- Holds the lower edge of a cart's side panel to the floor frame. The panel's weight hangs from its top, so this part only keeps the bottom from swinging or being pushed in.
- Panel: flat steel sheet, vertical; its inner face is the datum.
- Frame: horizontal tube faces with an M5 thread 17.5 inboard of the datum. At some places the part lies on top of a tube, at others under one. The tubes end 7.5 from the panel.
- Thread positions vary by up to 1 mm.
- A tyre runs 35.5 inboard of the datum. Stay clear of it.
- The panel must come off with ordinary tools.
- 320 a year.

A small angle does it: one leg welded flat to the panel, the other screwed to the tube. It is 30 wide, bent from 2.5 mm DC01.

The screwed leg reaches 28 from the panel. That puts 10.5 of sheet beyond the hole's centre and leaves 7.5 to the tyre. The upright leg is 35 high. The bend takes up 5.5 from the panel's face, so it fits into the 7.5 between panel and tube end when the foot lies under a tube.

The hole is 7 for an M5 screw, so the panel can shift 1 mm each way. The free corners are rounded to 8.

The same foot works above or below a tube, which makes one part for all eight places. One cut and one bend suit 320 a year.

The model, in CadQuery:

```python
"""Panel foot, with z up. The origin is the hole's centre on the underside of the screwed leg; the panel's inner face lies at y = 17.5."""

import cadquery as cq

ROOMY = {5: 7, 6: 8}  # under flanged heads, so that sheet can be set 1 mm each way on the welded frame

SHEET, BEND_R = 2.5, 3
HALF_W = 590
INNER_W = HALF_W - SHEET
FOOT_W, FOOT_L, FOOT_H, FOOT_Y = 30, 28, 35, 570  # outboard of the driven treads
WALL_SCREW = 5  # a thread in a wall is one diameter long

panel = INNER_W - FOOT_Y
setback = BEND_R + SHEET
root = panel - setback

result = (
    cq.Workplane("YZ")
    .moveTo(panel - FOOT_L, 0)
    .lineTo(root, 0)
    .tangentArcPoint((panel, setback), relative=False)
    .lineTo(panel, FOOT_H)
    .lineTo(panel - SHEET, FOOT_H)
    .lineTo(panel - SHEET, setback)
    .tangentArcPoint((root, SHEET), relative=False)
    .lineTo(panel - FOOT_L, SHEET)
    .close()
    .extrude(FOOT_W / 2, both=True)
    .edges("|Z and <Y")
    .fillet(8)
    .faces("<Z")
    .workplane(origin=(0, 0, 0))
    .hole(ROOMY[WALL_SCREW])
)
```
